A grey trim strip crosses the forehead of a toy robot and keeps its soft antenna in place. 50,000 are needed a year. Heights are above the table; the antenna's axis is vertical.

1. The head has a recess of 74.2 x 18.2 mm with 8.1 mm corners, 1 mm deep, following its curved and sloping roof. The strip's face should follow that curve.
2. Two 2.6 mm holes go through the recess, 16 mm left and right of the antenna's axis. There is free space below them down to 113 mm.
3. Around the axis the head has a round cup, 15.6 mm across at its floor, which lies at 117.6 mm.
4. The antenna is silicone. Its flange, 15 mm across and 2 mm thick, lies on that floor. Above the flange its root is 10.5 mm across and widens upward by 3 degrees a side. It is pulled into the strip from above.
5. A child may pull the antenna with 67 N.

The antenna must not come out, so the strip traps its flange. A boss reaches down into the cup to 119.3 mm, which leaves 1.7 mm for a 2 mm flange and squeezes it by 0.3 mm. Under a 67 N pull the flange bears on a ring of 90 mm², at 0.7 MPa. The tapered hole matches the antenna's root.

The 0.7 MPa doesn't yet show that the antenna stays in. Its flange went in through the same 10.5 mm hole, and can fold and slip out again. Round the root the pull shears it at 67 / (π x 10.5 x 2) = 1.0 MPa, and a silicone of 50 Shore A has a shear modulus of only about 0.8 MPa, so the flange distorts heavily. Moulded antennas must be pulled with 67 N in cemented strips before the design is released. If one slips out, the antenna needs a harder silicone, or a thicker flange and a cup deeper by as much.

The strip is moulded in ABS and cemented into its recess. It is about 1.2 mm thick and stands 0.2 mm proud of the head, so a small step at the edge looks intended. A raised foot round the antenna leads the eye up to its neck.

Two 2.4 mm pegs locate it. The right one runs on down to 113.5 mm, because the plastic enters at its end. The whole upper face is visible, and this puts the gate mark inside the head.

The part in FreeCAD (millimetres):

```python
"""Top strip. z = 0 is the table; the antenna's axis stands at x = 0, y = -26.5, and the head's face looks toward -y."""

import math
import FreeCAD as App
import Part
from FreeCAD import Vector

LONG_DRAFT = 0.6  # on deep ribs, posts and bores
SEAM_ROW = (0, 55, -4, 128.5, 62, 3.15, 3)
FRONT = (SEAM_ROW, (-8, 54.8, -3.8, 128.3, 62, 3.15, 2.95), (-22, 53.5, -2, 125.5, 62, 3.2, 2.6), (-33, 50, 0, 121.5, 63, 3.3, 2.25),
         (-37.5, 47.5, 7, 119, 65, 3.3, 2.3), (-39, 46.7, 21.5, 118, 67, 3.3, 3.1), (-41, 46.5, 23, 117.5, 68, 3.3, 3.2),
         (-46.5, 45.7, 24, 116.5, 68, 3.3, 3.2), (-48.3, 41.5, 29.5, 112.5, 68, 3.5, 3.5), (-48.5, 37, 37.5, 109, 68, 3.7, 4.2))
STRIP_Y, STRIP_L, STRIP_W, STRIP_R = -26.5, 74, 18, 8
STRIP_SUNK, STRIP_PROUD = 1, 0.2
STRIP_PEGS, STRIP_PEG_D = [(x, STRIP_Y) for x in (-16, 16)], 2.4
STRIP_GATE_Z = 113.5  # the right peg runs on into the body, and is gated at its end
STRIP_Z, STRIP_LEAN = 123.9, 18  # its face under the antenna
ANTENNA_Z, ANTENNA_FOOT_D, ANTENNA_NECK_D = 127.3, 17, 7
ANTENNA_ROOT_D = 10.5
ANTENNA_ROOT_TAPER = 3
ANTENNA_FLANGE_D = 15
ANTENNA_SEAT_Z, ANTENNA_BOSS_D = 119.3, ANTENNA_FLANGE_D + 0.4
tan, sin, cos = (lambda a, f=f: f(math.radians(a)) for f in (math.tan, math.sin, math.cos))


def post(d, root, tip, at, draft=LONG_DRAFT):
    """Round bosses or holes, d across at the tip and wider toward the root or mouth."""
    length = root - tip
    down = Vector(0, 0, -1)
    if draft:
        return [Part.makeCone(d / 2 + length * tan(draft), d / 2, length, Vector(x, y, root), down) for x, y in at]
    return [Part.makeCylinder(d / 2, length, Vector(x, y, root), down) for x, y in at]


def turned(profile):
    """A body of revolution about z through the corners (r, z)."""
    points = [Vector(r, 0, z) for r, z in profile]
    face = Part.Face(Part.makePolygon(points + points[:1]))
    return face.revolve(Vector(0, 0, 0), Vector(0, 0, 1), 360)


def spline(rows, t):
    """The row at t (0 to 1) on the cubic B-spline that the control rows span."""
    spans = len(rows) - 3
    knots = [0, 0, 0, *(k / spans for k in range(spans + 1)), 1, 1, 1]
    first = max(0, min(int(t * spans), spans - 1))
    near = list(rows[first:first + 4])
    for level in (1, 2, 3):
        for j in range(3, level - 1, -1):
            f = (t - knots[first + j]) / (knots[first + j + 4 - level] - knots[first + j])
            near[j] = [a + f * (b - a) for a, b in zip(near[j - 1], near[j])]
    return near[3]


def on_section(row, angle):
    y, half, low, high, mid, above, below = row
    reach, n = (high - mid, above) if sin(angle) > 0 else (mid - low, below)
    r = (abs(cos(angle)) ** n + abs(sin(angle)) ** n) ** (-1 / n)
    return Vector(half * r * cos(angle), y, mid + reach * r * sin(angle))


ROUND = [7.5 * k - 90 for k in range(48)]


def closed(points):
    curve = Part.BSplineCurve()
    curve.interpolate(Points=points, PeriodicFlag=True, Parameters=[float(k) for k in range(len(points) + 1)])
    return Part.Wire([curve.toShape()])


def skin_section(rows, t, inset):
    """The outline at t, moved inward square to the skin."""
    points, way = [], math.copysign(1, rows[-1][0])
    for angle in ROUND:
        here = on_section(spline(rows, t), angle)
        along = on_section(spline(rows, t + 0.001), angle) - on_section(spline(rows, t - 0.001), angle)
        across = on_section(spline(rows, t), angle + 0.5) - on_section(spline(rows, t), angle - 0.5)
        normal = (along if t else Vector(0, way, 0)).cross(across).normalize()
        moved = here - normal * (inset * way)
        points.append(Vector(moved.x, here.y - way * inset * t, moved.z) if t in (0, 1) else moved)
    return closed(points)


def skin(rows, inset=0):
    """The front or rear half of the body as a solid, inset from the outside."""
    count = 3 * len(rows)
    sections = [skin_section(rows, 1 - (1 - k / count) ** 1.3, inset) for k in range(count + 1)]
    return Part.makeLoft(sections, True, False, False, 8)


def strip_prism():
    box = Part.makeBox(STRIP_L, STRIP_W, 35, Vector(-STRIP_L / 2, STRIP_Y - STRIP_W / 2, 100))
    return box.makeFillet(STRIP_R, [e for e in box.Edges if e.BoundBox.ZLength > 1])


def antenna_pedestal():
    foot, neck = ANTENNA_FOOT_D / 2, ANTENNA_NECK_D / 2
    pedestal = turned([(0, -8), (foot, -8), (foot, 0.1), (foot - 0.7, 0.9), (neck + 2.6, 1.3), (neck + 1, 1.8), (neck, 2.6), (0, 2.6)])
    turn = App.Rotation(Vector(1, 0, 0), STRIP_LEAN) * App.Rotation(Vector(0, 0, 1), 90)
    return pedestal.transformed(App.Placement(Vector(0, STRIP_Y, STRIP_Z), turn).toMatrix())


at = [(0, STRIP_Y)]
boss = post(ANTENNA_BOSS_D, ANTENNA_Z, ANTENNA_SEAT_Z, at)[0]
lean = App.Placement(Vector(0, STRIP_Y, STRIP_Z - 0.5), App.Rotation(Vector(1, 0, 0), STRIP_LEAN))
boss = boss.cut(Part.makeBox(40, 40, 20, Vector(-20, -20, 0)).transformed(lean.toMatrix()))

strip = skin(FRONT, -STRIP_PROUD).fuse(antenna_pedestal())
strip = strip.common(strip_prism())
strip = strip.cut(skin(FRONT, STRIP_SUNK - 0.04))
strip = strip.fuse(boss)
for peg in post(STRIP_PEG_D, STRIP_Z - 1, STRIP_Z - 3.4, STRIP_PEGS, draft=0):
    strip = strip.fuse(peg)
for peg in post(STRIP_PEG_D - 0.3, STRIP_Z - 3, STRIP_GATE_Z, STRIP_PEGS[1:]):
    strip = strip.fuse(peg)
strip = strip.cut(post(ANTENNA_ROOT_D, ANTENNA_Z + 2, ANTENNA_SEAT_Z, at, draft=ANTENNA_ROOT_TAPER)[0])

result = strip.removeSplitter()
Part.show(result)
```
